At the head end of a guitar's fingerboard the six strings need a guide that spaces them and sets their height. Datum: the fingerboard's end face and the neck surface it stands on.

The fingerboard is 46.2 mm wide there and 5.5 mm high in the middle, its top curved to a 406 mm radius. The frets stand 1.1 mm above it. Ahead of the end face there are 5.5 mm of level seat before the head bends away. An 8 mm groove crosses under the middle of the seat.

String diameters, bass to treble: 1.42, 1.14, 0.89, 0.66, 0.43 and 0.33 mm. The strings leave for the tuners at about 15° downward and press on the part with some 200 N in all. Open strings should be easy to press down at the first fret, and must sound from the fingerboard side. 300 a year.

Strings slide through this part whenever they are tuned, so it needs a hard, even material that notches cleanly. Melamine sawn from strip does that cheaply.

It fills its seat: 46.2 mm wide and 5.5 mm thick. The crown stands 7.5 mm high in the middle and repeats the fingerboard's 406 mm radius. The string centres span 40 mm, 8 mm apart, which leaves 3.1 mm to each edge.

Each notch is a 60° V, so it centres its string. Its depth follows the diameter, so that the underside of every string, thick or thin, lies 0.1 mm above the line of the fret tops. That keeps the first fret easy to press.

Crown and notches fall 12° toward the head. The strings leave at about 15°, so they lie down in the notch and their sounding length ends at the front edge.

Crown and notches are milled with the sawn blank held in a vise.

The part in OpenSCAD (millimetres):

```openscad
// Nut.

$fn = 96;

GAUGES = [1.42, 1.14, 0.89, 0.66, 0.43, 0.33];
NUT_SPAN = 40;
NUT_W = 46.2;
NUT_T = 5.5;
BOARD_T = 5.5;
BOARD_R = 406;
FRET_H = 1.1;
// its crown; the strings above the frets; its slope to the head
NUT_Z = 7.5;
NUT_CLEAR = 0.1;
NUT_FALL = 12;

// How far the fingerboard's radius falls away at y.
function sag(y) = BOARD_R - sqrt(pow(BOARD_R, 2) - pow(y, 2));

// Each string's middle [y, z] where it leaves the nut.
function nut_strings() = [
    for (n = [0 : len(GAUGES) - 1])
        let (y = NUT_SPAN * (0.5 - n / 5))
        [y, BOARD_T + FRET_H + NUT_CLEAR + GAUGES[n] / 2 - sag(y)]
];

// The nut's face, with a 60 degree notch that centres each string.
module notched_crown(width, foot, crown, strings) {
    half = 3 * tan(30);
    difference() {
        polygon(concat(
            [[-width / 2, foot], [width / 2, foot]],
            [for (i = [0 : $fn]) let (y = width * (0.5 - i / $fn)) [y, crown - sag(y)]]
        ));
        for (n = [0 : len(strings) - 1])
            translate(strings[n] - [0, GAUGES[n]])
                polygon([[0, 0], [half, 3], [-half, 3]]);
    }
}

// Stands a [y, z] profile on the YZ plane and extrudes it along x, falling to the head.
module slope() {
    multmatrix([
        [0, 0, 1, 0],
        [1, 0, 0, 0],
        [0, 1, -tan(NUT_FALL), 0],
        [0, 0, 0, 1]
    ])
        linear_extrude(height = NUT_T)
            children();
}

module below() {
    translate([-2 * NUT_T, -NUT_W, -NUT_Z])
        cube([4 * NUT_T, 2 * NUT_W, NUT_Z]);
}

difference() {
    // the foot starts 1 mm low, so that the whole underside is trimmed flat
    slope() notched_crown(NUT_W, -1, NUT_Z, nut_strings());
    below();
}
```
